The hook of a small bag clip takes rings up to 4 mm thick and a 50 N pull, and turns in the collar of an eye above it. With the datum on the turning axis at the collar's underside (y up, z across the hook), the collar is 2.3 mm high. Its bore is 3.4 mm round when the hook goes in, and is afterwards closed to 2.5 mm in one direction. A sprung gate of 1.0 mm wire shuts the mouth. Its ends enter from front and rear at x -3.7, y -5.3 and x -3.7, y -6.5, each to 0.2 mm from the middle plane, and its tip comes to rest at x -6.8, y -14.9. Make 20,000 a year, for daily handling.

Bow, post and head in one piece leave no joint to fail, and at this volume die-cast zinc gives that shape cheaply. The mould parts on the hook's middle plane, from which the sections lean in by 3°. It is tumbled, and plated once the eye is on.

The bow is 11.5 mm wide inside and the mouth about 6 mm. In a round bow the swinging gate would leave only 3.5 mm, too little for a rigid 4 mm ring, so the bottom of the bow is 0.8 mm lower than a round one's. The gate's tip sweeps 10.0 mm from its pivot and the bow reaches 14.3 mm, which leaves 4.3 mm. The spine is thickest from front to back, 2.4 x 4.0 mm: 50 N at 7 mm is 350 N mm, and 350 / 2.5 = 140 MPa, about 170 with curvature and direct pull, against about 330 at break.

The 2.2 mm post sees 50 / 3.8 = 13 MPa in tension. Its 3.2 mm head passes the open bore and not the closed one; a 4.0 mm flange takes the thrust the other way. Two blind 1.12 mm holes hold the gate's ends, and a seat inside the nose stops its tip.

The model, in build123d:

```python
"""Hook."""

import functools
import math
from bisect import bisect
from build123d import *

DRAFT, INNER_DRAFT = 3.0, 1.0  # degrees: on the outside, and in the gate's holes
COLLAR_H = 2.3
POST_D = 2.2
HEAD_D, HEAD_H, HEAD_EDGE_R, HEAD_Y = 3.2, 1.4, 0.5, COLLAR_H + 0.05
SWIVEL_DRAFT = 2.0  # on the faces of collar and head
FLANGE_D, FLANGE_Y, NECK_D, NECK_Y = 4.0, -0.6, 3.3, -1.9
HOOK_CENTRE = (-1.25, -13.3)
# The bow's bottom is 0.8 lower than a round one's, so that a 4 mm ring passes the swinging gate
HOOK_ROWS = [
    (-182.5, 6.35, 6.65, 0.5, 0), (-181.5, 6.05, 6.95, 1.4, 0.2), (-179, 5.8, 7.15, 2.0, 0.4), (-174, 5.75, 7.25, 2.3, 0.5), (-168, 6.1, 7.35, 2.6, 0.6),
    (-161, 6.45, 7.45, 2.7, 0.7), (-148, 6.55, 7.7, 2.8, 0.7), (-143, 6.15, 7.8, 2.8, 0.4), (-138, 6.15, 7.95, 2.8, 0.2), (-126, 6.35, 8.4, 2.8, 0.2),
    (-105, 6.55, 8.9, 2.8, 0.2), (-75, 6.55, 9.0, 3.0, 0.4), (-35, 6.15, 8.6, 3.7, 0.8), (0, 5.75, 8.15, 4.0, 1), (15, 5.75, 8.2, 4.0, 1),
    (34, 5.75, 8.6, 3.8, 1), (50, 5.75, 9.4, 3.6, 1), (64, 5.75, 10.5, 3.6, 1), (75, 5.75, 11.5, 3.6, 1), (83, 5.75, 11.8, 3.6, 1),
    (92, 5.75, 11.5, 3.6, 1), (100, 5.75, 10.6, 3.6, 1), (108, 5.8, 9.9, 3.6, 1), (115, 5.9, 9.3, 3.4, 1), (120, 6.35, 8.8, 2.7, 0.8),
    (123, 7.0, 8.3, 1.6, 0.4), (124, 7.5, 7.9, 0.4, 0),
]
ROOT_FACE = max(row[3] for row in HOOK_ROWS if row[0] > 45) / 2
ROOT_HOLE_AT, ROOT_HOLE_D, ROOT_HOLE_MOUTH = (0.1, -4.7), 2.2, 2.9
GATE_HOLE_AT = (-3.7, -5.3)
GATE_ANGLE = -108
GATE_OFFSET, GATE_OFFSET_ANGLE = 1.2, GATE_ANGLE + 20  # from the front leg's hole to the rear leg's
GATE_HOLE_D, GATE_HOLE_FLOOR, GATE_HOLE_MOUTH = 1.12, 0.15, 1.6


def polar(length, angle):
    return Vector(length, 0, 0).rotate(Axis.Z, angle)


def lean(height, angle=DRAFT):
    return abs(height) * math.tan(math.radians(angle))


def hook_row(angle):
    """The row at any angle, on smooth curves through the given rows that never overshoot them."""
    angles = [row[0] for row in HOOK_ROWS]
    rates = [[(v - u) / (b[0] - a[0]) for u, v in zip(a, b)] for a, b in zip(HOOK_ROWS, HOOK_ROWS[1:])]
    slopes = [rates[0], *([2 * p * q / (p + q) if p * q > 0 else 0 for p, q in zip(a, b)] for a, b in zip(rates, rates[1:])), rates[-1]]
    k = min(bisect(angles, angle), len(angles) - 1) - 1
    h = angles[k + 1] - angles[k]
    t = (angle - angles[k]) / h
    return [(1 + 2 * t) * (1 - t) ** 2 * a + t * (1 - t) ** 2 * h * p + t * t * (3 - 2 * t) * b + t * t * (t - 1) * h * q for a, b, p, q in zip(HOOK_ROWS[k], HOOK_ROWS[k + 1], slopes[k], slopes[k + 1])]


def hook_section(angle, inner, outer, thickness, full):
    """A section across the hook: an oval that is fuller at the root, and leans in from the parting plane."""
    middle, half, high = (inner + outer) / 2, (outer - inner) / 2, thickness / 2
    flank, top, spread = (0.8 + 0.2 * full) * high, (1.2 - 0.1 * full) * high, (0.4 + 0.3 * full) * half
    poles = [(-half, 0), (lean(flank) - half, flank), (-spread, top), (spread, top), (half - lean(flank), flank), (half, 0)]
    at = lambda r, z: Vector(*HOOK_CENTRE, z) + polar(middle + r, angle)
    return Wire([Edge.make_bezier(*[at(side * r, side * z) for r, z in poles]) for side in (1, -1)])


GATE_FRONT_HOLE = Vector(GATE_HOLE_AT)
GATE_REAR_HOLE = GATE_FRONT_HOLE + polar(GATE_OFFSET, GATE_OFFSET_ANGLE)


@functools.cache
def hook_body():
    """The hook up to its flange: bow and root, neck, and the three cored holes."""
    angles = [a[0] + (b[0] - a[0]) * k / n for a, b in zip(HOOK_ROWS, HOOK_ROWS[1:]) for n in [math.ceil((b[0] - a[0]) / 5)] for k in range(n)] + [HOOK_ROWS[-1][0]]
    with BuildPart() as hook:
        add(Solid.make_loft([hook_section(*hook_row(angle)) for angle in angles]))
        with BuildSketch() as neck:
            with BuildLine():
                Polyline((NECK_D / 2 - 0.8, NECK_Y - 1.5), (0, NECK_Y - 1.5), (0, FLANGE_Y), (FLANGE_D / 2, FLANGE_Y - 0.07), (NECK_D / 2, NECK_Y))
                TangentArc((NECK_D / 2, NECK_Y), (NECK_D / 2 - 0.8, NECK_Y - 1.5), tangent=(-0.1, -1))
            make_face()
            fillet(neck.vertices().sort_by(Axis.X)[-1], 0.2)
        revolve(axis=Axis.Y)
        for side in (1, -1):
            bore, mouth = ROOT_HOLE_D / 2, ROOT_HOLE_MOUTH / 2
            with BuildSketch(Plane((*ROOT_HOLE_AT, 0), x_dir=(1, 0, 0), z_dir=(0, -side, 0))):
                Polygon((0, 0), (bore, 0), (bore + lean(1), ROOT_FACE - 0.5), (mouth, ROOT_FACE - 0.05), (mouth + 0.1, ROOT_FACE + 0.7), (0, ROOT_FACE + 0.7), align=None)
            revolve(axis=Axis((*ROOT_HOLE_AT, 0), (0, 0, 1)), mode=Mode.SUBTRACT)
        for side, (x, y, *_) in ((1, GATE_FRONT_HOLE), (-1, GATE_REAR_HOLE)):
            bore, mouth, land = GATE_HOLE_D / 2, GATE_HOLE_MOUTH / 2, ROOT_FACE - 0.25
            with BuildSketch(Plane((x, y, 0), x_dir=(1, 0, 0), z_dir=(0, -side, 0))):
                Polygon((0, GATE_HOLE_FLOOR), (bore - lean(land - GATE_HOLE_FLOOR, INNER_DRAFT), GATE_HOLE_FLOOR), (bore, land), (mouth + 0.5, ROOT_FACE + 0.5), (0, ROOT_FACE + 0.5), align=None)
            revolve(axis=Axis((x, y, 0), (0, 0, 1)), mode=Mode.SUBTRACT)
    return hook.part


def hook_post(top):
    with BuildPart() as post:
        with BuildSketch(Plane.XZ.offset(-NECK_Y)):
            Circle(POST_D / 2)
        extrude(amount=top - NECK_Y, dir=(0, 1, 0))
    return post.part


def hook_head():
    """The head that is cast on the post's end."""
    crown = lean(HEAD_D / 2, SWIVEL_DRAFT)
    with BuildPart() as head:
        with BuildSketch() as section:
            Polygon((0, HEAD_Y - crown), (HEAD_D / 2, HEAD_Y), (HEAD_D / 2, HEAD_Y + HEAD_H - crown), (0, HEAD_Y + HEAD_H), align=None)
            lower, upper = section.vertices().group_by(Axis.X)[-1].sort_by(Axis.Y)
            fillet(upper, HEAD_EDGE_R)
            fillet(lower, 0.15)
        revolve(axis=Axis.Y)
    return head.part


with BuildPart() as hook:
    add(hook_body())
    add(hook_post(HEAD_Y))
    add(hook_head())

result = hook.part
```
